Close the end of a gripper's jaw channel against coolant; 1,200 a year. Datum: housing end face, middle of its lower edge; heights up, x outward.

- Housing: 50 wide, 28.8 high, upright corners rounded by 5, so the end face is flat to y ±20; channel 24 wide from height 7. Jaws stop level with the face.
- 3 mm pins, 4 long, at y ±17.5, height 4; M3 threads at y ±17.5, height 11.
- Lid: 1.5 thick, 39.8 wide, lies on at 28.8, reaches x 13; M3 screws at x 8, y ±15.8. Finger plates slide 0.3 above it.
- O-ring under the lid: 1 mm cord, crosses the joint at y ±13.8 and must loop round here.
- Gasket: flat U, 1 thick, 2 wide, 29.6 across, lower edge at height 4.7; its ends meet the O-ring.
- Keys along x, from outside: 1.5 mm at height 2.5, always open; 2 mm at height 13.3, closable and tight.

Overall length allows x 22.5.

Three pieces and two seals meet at this joint, so position matters more than strength. I mill the cap from 6061 plate on three sides and anodise it. It is 13 mm long, as far as the lid reaches, with 5 mm outer corners.

Two 3.02 mm holes locate it on the pins, which lines up both halves of the O-ring's groove. That groove is 1.3 x 0.75 mm and turns back 4 mm from the joint. The gasket's groove is 3 mm wide and 0.8 deep, so 1 mm rubber is squeezed by 20%. Inside it the face stands back 0.3 mm to clear the jaw, and a 5.5 mm deep room takes out about 5 g.

The lid lies in a slot 40 mm wide and 1.5 deep, flush with the top. The lower key has a plain 2.4 mm hole. The upper one has an M4 thread with a sunk seat for a button-head screw and its O-ring.

The model, in FreeCAD:

```python
"""End cap. The origin lies in the middle of the lower edge that meets the housing."""

import math
import FreeCAD as App
import Part
from FreeCAD import Vector

G_EIGHTH = 9.73  # ISO 228 G1/8
THREADS = {2: (0.4, 1.6), 3: (0.5, 2.5), 4: (0.7, 3.3), 5: (0.8, 4.2), 6: (1, 5), G_EIGHTH: (0.907, 8.8)}
CLEARANCE = {3: 3.4, 4: 4.5, 5: 5.3, 6: 6.4}
COUNTERBORE = {3: 6, 4: 7.5, 6: 10.5}
DRILL_POINT = 118
DOWEL_OUT = 4
DOWEL_ROOM = 1
DOWEL_SLIP_D = 3.02
GROOVE_W = 1.3
GROOVE_DEPTH = 0.75
BAR_L = 120
CORNER_R = 5
SHOULDER_Z, TOP_Z = 24.5, 53.3
DEPTH = 50
CLAMP_Z = 27
CLAMP_KEY_HOLE_D = 2.4
SPINDLE_Z = 37.8
CAP_L = 13
LID_T = 1.5
LID_TOP_Z = TOP_Z + LID_T
LID_TAB_W = 40
LID_CAP_SCREW_X, LID_CAP_SCREW_Y = 68, 15.8
LID_THREAD_SINK_D = 4.2
LID_THREAD = (3, 5.5, 6.5)
CAP_SCREW_Y, CAP_SCREW_Z, CAP_SCREW_GRIP, CAP_DOWEL_Z = 17.5, 35.5, 7, 28.5
CAP_ROOM_W, CAP_ROOM_DEPTH, CAP_ROOM_LOW_Z, CAP_ROOM_TOP_Z, CAP_ROOM_R, CAP_SETBACK = 21, 5.5, 33, 50, 4.2, 0.3
ACCESS_D, ACCESS_HEAD_D, ACCESS_HEAD_DEPTH, ACCESS_RING_SEAT = 4, 8, 2.4, (6.5, GROOVE_DEPTH)
TOP_RING_X, TOP_RING_CAP_Y = 64, 13.8
TOP_RING_R = 3
GASKET_LOW_Z = 29.2
GASKET_GROOVE_W, GASKET_GROOVE_DEPTH, GASKET_GROOVE_R = 3, 0.8, 2
SIDES = (1, -1)
INWARD, OUTWARD, DOWN = Vector(-1, 0, 0), Vector(1, 0, 0), Vector(0, 0, -1)
XY = App.Placement()
YZ = App.Placement(Vector(0, 0, 0), App.Rotation(Vector(1, 1, 1), 120))


def mirrored(corners):
    """A right half, and its image across the upright axis."""
    return corners + [(-x, *rest) for x, *rest in reversed(corners)]


def rectangle(x0, y0, x1, y1, r=0):
    return [(x0, y0, r), (x1, y0, r), (x1, y1, r), (x0, y1, r)]


def top_ring_path(offset=0):
    """The middle of the top ring's groove within the cap, or a line so much further out."""
    x, y, r = TOP_RING_X - BAR_L / 2 + offset, TOP_RING_CAP_Y + offset, TOP_RING_R + offset
    return [(0, -y, 0), (x, -y, r), (x, y, r), (0, y, 0)]


def u_band(half_width, low, top, width, r):
    """A band in the shape of a U, by its outer edge. Heights are given from the housing's base, SHOULDER_Z below the origin, and drawn from the origin."""
    low, top = low - SHOULDER_Z, top - SHOULDER_Z
    return mirrored([(half_width, low, r), (half_width, top, 0), (half_width - width, top, 0), (half_width - width, low + width, r - width)])


def gasket_groove_outline():
    return u_band(TOP_RING_CAP_Y + GASKET_GROOVE_W / 2, GASKET_LOW_Z, LID_TOP_Z, GASKET_GROOVE_W, GASKET_GROOVE_R + GASKET_GROOVE_W / 2)


def cap_outline():
    return [(0, -DEPTH / 2, 0), (CAP_L, -DEPTH / 2, CORNER_R), (CAP_L, DEPTH / 2, CORNER_R), (0, DEPTH / 2, 0)]


def blends(corners):
    """For each corner: where its arc begins, its middle, and where it ends."""
    found = []
    for before, (x, y, r), after in zip([corners[-1], *corners], corners, [*corners[1:], corners[0]]):
        p = Vector(x, y, 0)
        if not r:
            found.append((p, None, p))
            continue
        a = (Vector(before[0], before[1], 0) - p).normalize()
        b = (Vector(after[0], after[1], 0) - p).normalize()
        half = a.getAngle(b) / 2
        reach = r / math.tan(half)
        found.append((p + a * reach, p + (a + b).normalize() * (r / math.sin(half) - r), p + b * reach))
    return found


def outline(corners):
    """A closed wire through the corners."""
    arcs, edges = blends(corners), []
    for (start, middle, end), following in zip(arcs, [*arcs[1:], arcs[0]]):
        if middle is not None:
            edges.append(Part.Arc(start, middle, end).toShape())
        if (following[0] - end).Length > 1e-6:
            edges.append(Part.LineSegment(end, following[0]).toShape())
    return Part.Wire(edges)


def sketch(corners, plane=XY):
    return Part.Face(outline(corners)).transformed(plane.toMatrix())


def band(path, width):
    """A groove's plan; path gives its middle line, so much further out."""
    return sketch(path(width / 2)).cut(sketch(path(-width / 2)))


def bore(place, direction, d, depth, lead_in=0):
    """A flat-bottomed hole from place along direction."""
    hole = Part.makeCylinder(d / 2, depth, place, direction)
    if lead_in:
        hole = hole.fuse(Part.makeCone(d / 2 + lead_in, d / 2, lead_in, place, direction))
    return hole


def drill(place, direction, d, depth):
    point = d / 2 / math.tan(math.radians(DRILL_POINT / 2))
    tip = Part.makeCone(d / 2, 0, point, place + direction * depth, direction)
    return Part.makeCylinder(d / 2, depth, place, direction).fuse(tip)


def tap(place, direction, size, thread_depth, drill_depth):
    return drill(place, direction, THREADS[size][1], drill_depth).fuse(bore(place, direction, size, thread_depth))


def cap_room_outline():
    return rectangle(-CAP_ROOM_W / 2, CAP_ROOM_LOW_Z - SHOULDER_Z, CAP_ROOM_W / 2, CAP_ROOM_TOP_Z - SHOULDER_Z, CAP_ROOM_R)


slot_floor = TOP_Z - SHOULDER_Z
cap = sketch(cap_outline()).extrude(Vector(0, 0, LID_TOP_Z - SHOULDER_Z))
cap = cap.cut(Part.makeBox(CAP_L, LID_TAB_W, LID_T, Vector(0, -LID_TAB_W / 2, slot_floor)))
top_ring_groove = band(top_ring_path, GROOVE_W).translated(Vector(0, 0, slot_floor))
cap = cap.cut(top_ring_groove.extrude(DOWN * GROOVE_DEPTH))

# Groove of the gasket; inside it the face stands back from rails and jaw
cap = cap.cut(sketch(gasket_groove_outline(), YZ).extrude(OUTWARD * GASKET_GROOVE_DEPTH))
cap = cap.cut(sketch(mirrored(gasket_groove_outline()[:2]), YZ).extrude(OUTWARD * CAP_SETBACK))
cap = cap.cut(sketch(cap_room_outline(), YZ).extrude(OUTWARD * CAP_ROOM_DEPTH))

for j in SIDES:
    dowel = Vector(0, j * CAP_SCREW_Y, CAP_DOWEL_Z - SHOULDER_Z)
    cap = cap.cut(drill(dowel, OUTWARD, DOWEL_SLIP_D, DOWEL_OUT + DOWEL_ROOM))
    screw = Vector(CAP_L, j * CAP_SCREW_Y, CAP_SCREW_Z - SHOULDER_Z)
    cap = cap.cut(bore(screw, INWARD, CLEARANCE[3], CAP_L))
    cap = cap.cut(bore(screw, INWARD, COUNTERBORE[3], CAP_L - CAP_SCREW_GRIP))

# Ways for the keys of the sensor's clamp screw and of the cam spindle
cap = cap.cut(bore(Vector(CAP_L, 0, CLAMP_Z - SHOULDER_Z), INWARD, CLAMP_KEY_HOLE_D, CAP_L))
spindle = Vector(CAP_L, 0, SPINDLE_Z - SHOULDER_Z)
cap = cap.cut(bore(spindle, INWARD, ACCESS_D, CAP_L))
cap = cap.cut(bore(spindle, INWARD, ACCESS_HEAD_D, ACCESS_HEAD_DEPTH))
cap = cap.cut(bore(spindle + INWARD * ACCESS_HEAD_DEPTH, INWARD, *ACCESS_RING_SEAT))

for j in SIDES:
    lid_screw = Vector(LID_CAP_SCREW_X - BAR_L / 2, j * LID_CAP_SCREW_Y, slot_floor)
    cap = cap.cut(tap(lid_screw, DOWN, *LID_THREAD))
    cap = cap.cut(bore(lid_screw, DOWN, 3, 1, (LID_THREAD_SINK_D - 3) / 2))

result = cap.removeSplitter()
Part.show(result)
```
